This end piece joins a damper's rod to a lever in an artificial hip. The lever is a fork with a 10 mm slot and a 6 mm pin across it; on the pin sits a spherical bearing, whose outer ring is 14 mm in diameter and 4 mm wide and must be held in the slot's middle. The rod ends in a stud 8 mm long, whose outer 6.5 mm is threaded M5 × 0.5, and its shoulder stands 16 mm from the pin's axis. The slot's floor leaves 10.6 mm around the axis. The joint swings on a skewed hinge, so the piece tips sideways a little while it carries 2.5 kN, push and pull. Two hundred are needed a year.

Push and pull of 2.5 kN go through a ring around the bearing. A head of 9.5 mm radius leaves 2.5 mm beside the 14 mm seat and 1 mm to the slot's floor. Together both sides have about 37 mm² of section, so they see 68 MPa, which suits 7075.

I make it 7 mm thick. That leaves 1.5 mm on each side in the slot for tipping, and still 1 mm of wall beside the M5 thread. The seat is bored from one face, 5.5 mm deep, to a shoulder that stops the ring in the middle of the thickness; profile and seat are milled in one set-up. The shank narrows to 9 mm through hollow curves. Its thread runs into the bearing seat, but the rod's end stops 1 mm short of the ring. The piece is anodised against sweat.

The model, in build123d:

```python
"""Hip rod eye."""

from collections import namedtuple
from math import acos, atan2, cos, pi, radians, sin, tan
from build123d import *

Drilled = namedtuple("Drilled", "at along d depth tap tap_depth pitch finish", defaults=(0, 0, 0, ""))
NX = (-1, 0, 0)
NY = (0, -1, 0)
PZ = (0, 0, 1)
PRESS = 0.02  # interference of bearing rings and pins in their seats
DRILL_POINT = 0.18  # of the diameter, at 140 degrees
LEAD_ANGLE = 30
SIDE = Plane((0, 0, 0), x_dir=NY, z_dir=NX)  # side view: forward, up


def lead_in(at, along, bore, wide=0.5):
    """A cone that leads a seal or a bearing into its bore."""
    return Drilled(tuple(at), along, bore + 2 * wide, 2 * wide, finish="cone")


def sleeve_profile(bore, outside, z0, z1):
    return [(bore / 2, z0), (outside / 2, z0), (outside / 2, z1), (bore / 2, z1)]


BALL_OUTSIDE = 14
BALL_RING_WIDTH = 4


def race_seat(at, half):
    """A bore from one side, whose shoulder stops a spherical bearing in the middle of the width."""
    mouth = tuple(at + Vector(half, 0, 0))
    return [Drilled(mouth, NX, BALL_OUTSIDE - 1.5, 2 * half + 1), Drilled(mouth, NX, BALL_OUTSIDE - PRESS, half + BALL_RING_WIDTH / 2, finish="flat"), lead_in(mouth, NX, BALL_OUTSIDE, 0.3)]


HIP_EYE_R, HIP_EYE_THICK, HIP_EYE_SHANK = 9.5, 7, 16
HIP_EYE_SIDE = [(0, 0, HIP_EYE_R), (-8.5, -12, -4), (-4.5, -HIP_EYE_SHANK), (4.5, -HIP_EYE_SHANK), (8.5, -12, -4)]
HIP_EYE_HOLES = [*race_seat(Vector(), HIP_EYE_THICK / 2), Drilled((0, 0, -HIP_EYE_SHANK), PZ, 4.5, 13, 5, 11.5, 0.5)]


def facing(at, way):
    return Plane(Vector(at), z_dir=Vector(way)).location


def contour(plane, items):
    """A sketch whose outline runs like a belt round corners and circles."""
    items = [(Vector(p[0], p[1]), p[2] if len(p) > 2 else 0) for p in items]
    normals = [atan2((b - a).Y, (b - a).X) - acos((r - q) / (b - a).length) for (a, r), (b, q) in zip(items, items[1:] + items[:1])]
    with BuildSketch(plane) as sketch:
        with BuildLine():
            for k, (centre, r) in enumerate(items):
                on = lambda c, radius, angle: c + Vector(cos(angle), sin(angle)) * radius
                way = 1 if r > 0 else -1
                turn = way * ((way * (normals[k] - normals[k - 1])) % (2 * pi))
                if r:
                    ThreePointArc(*[on(centre, r, normals[k - 1] + turn * t) for t in (0, 0.5, 1)])
                Line(on(centre, r, normals[k]), on(*items[(k + 1) % len(items)], normals[k]))
        make_face()
    return sketch.sketch


def slab(plane, items, start, end, mode=Mode.ADD):
    """Extrudes a contour from one offset of its plane to another."""
    return extrude(contour(plane.offset(start), items), end - start, dir=plane.z_dir, mode=mode)


def turned(profile, at=Location(), mode=Mode.ADD):
    with BuildSketch(Plane(at * Rot(90, 0, 0))) as sketch:
        with BuildLine():
            for a, b in zip(profile, profile[1:] + profile[:1]):
                RadiusArc(a[:2], b[:2], b[2]) if len(b) > 2 else Line(a[:2], b)
        make_face()
    return revolve(sketch.sketch, at.z_axis, mode=mode)


def rod(d, z0, z1, at=Location(), mode=Mode.ADD):
    return turned(sleeve_profile(0, d, z0, z1), at, mode)


def drill(holes):
    for h in holes:
        point = DRILL_POINT * h.d if h.finish in ("", "ream") else 0
        taper = h.depth * tan(radians(LEAD_ANGLE)) if h.finish == "cone" else 0
        turned([(0, 0), (h.d / 2, 0), (h.d / 2 - taper, h.depth), (0, h.depth + point)], facing(h.at, h.along), Mode.SUBTRACT)
        if h.tap:
            rod(h.tap, 0, h.tap_depth, facing(h.at, h.along), Mode.SUBTRACT)


holes = HIP_EYE_HOLES

with BuildPart() as piece:
    slab(SIDE, HIP_EYE_SIDE, -HIP_EYE_THICK / 2, HIP_EYE_THICK / 2)
    drill(holes)

result = piece.part
```
